Three strong springs push against the removable front plate of a balancing cylinder. The thin tube cannot hold screws itself, so its front end needs a flange. The datum is the tube's front face, on its axis.

- Tube: mild steel, ground to 202.2 mm outside over the last 30 mm.
- Front plate: eight M10 screws at (±62, ±93) and (±93, ±62) mm.
- Spring force up to 18.9 kN, pulling the plate off, and changing with every robot cycle.
- The plate must sit square to the tube's bore, since it guides the rod.
- Fixed castings stand 122 mm from the axis on both sides. Above and below there is free room.
- The flange stays on the tube for life.
- 300 a year.

The screws lie 112 mm from the axis. A round flange with 10 mm of metal outside them would need a radius of 112 + 5 + 10 = 127 mm and would hit the castings. A square, 216 mm wide, leaves 14 mm at each side and has its metal near the corners, where the screws are. The corners are cut back by 24 mm and rounded.

It is S235, so that it welds well to the tube. The ring is turned first, with a 202.6 mm bore for an easy fit, then milled square and tapped. After welding, its front face is faced square to the finished bore, which removes any distortion.

At 30 mm thick it takes threads 20 mm deep without breaking through. Each screw carries 18.9 / 8 = 2.4 kN from the springs, which is little for an M10.

The model, in CadQuery:

```python
"""Tube flange."""

import math
import cadquery as cq

PITCH = {10: 1.5}
DRILL_POINT = 140
TUBE_SEAT_D = 202.2
SQUARE = 216
SQUARE_CORNER = 24
TUBE_FLANGE_T = 30
SQUARE_SCREWS = (62, 93)
SQUARE_R = 16


def grid(w, h):
    return sorted({(i * w / 2, j * h / 2) for i in (-1, 1) for j in (-1, 1)})


SQUARE_RING = grid(*(2 * v for v in SQUARE_SCREWS)) + grid(*(2 * v for v in SQUARE_SCREWS[::-1]))


def tapped(d, depth):
    """The room that one tapped hole takes, with its mouth on z = 0."""
    r, core, more = d / 2, (d - PITCH[d]) / 2, 2 * PITCH[d]
    tip = depth + more + core / math.tan(math.radians(DRILL_POINT / 2))
    return (
        cq.Workplane("XZ")
        .polyline([(0, 0), (r, 0), (r, -depth), (core, -depth), (core, -depth - more), (0, -tip)])
        .close()
        .revolve(360, (0, 0, 0), (0, 1, 0))
    )


plate = (
    cq.Workplane("XY")
    .rect(SQUARE, SQUARE)
    .extrude(-TUBE_FLANGE_T)
    .edges("|Z")
    .chamfer(SQUARE_CORNER)
    .edges("|Z")
    .fillet(SQUARE_R)
)

# the bore, with both its edges broken
plate = (
    plate.cut(cq.Workplane("XY").circle((TUBE_SEAT_D + 0.4) / 2).extrude(-TUBE_FLANGE_T))
    .edges(cq.selectors.RadiusNthSelector(-1))
    .chamfer(1)
)

screw = tapped(10, 20).val()
screws = cq.Workplane("XY").pushPoints(SQUARE_RING).eachpoint(lambda loc: screw.moved(loc))

result = plate.cut(screws)
```
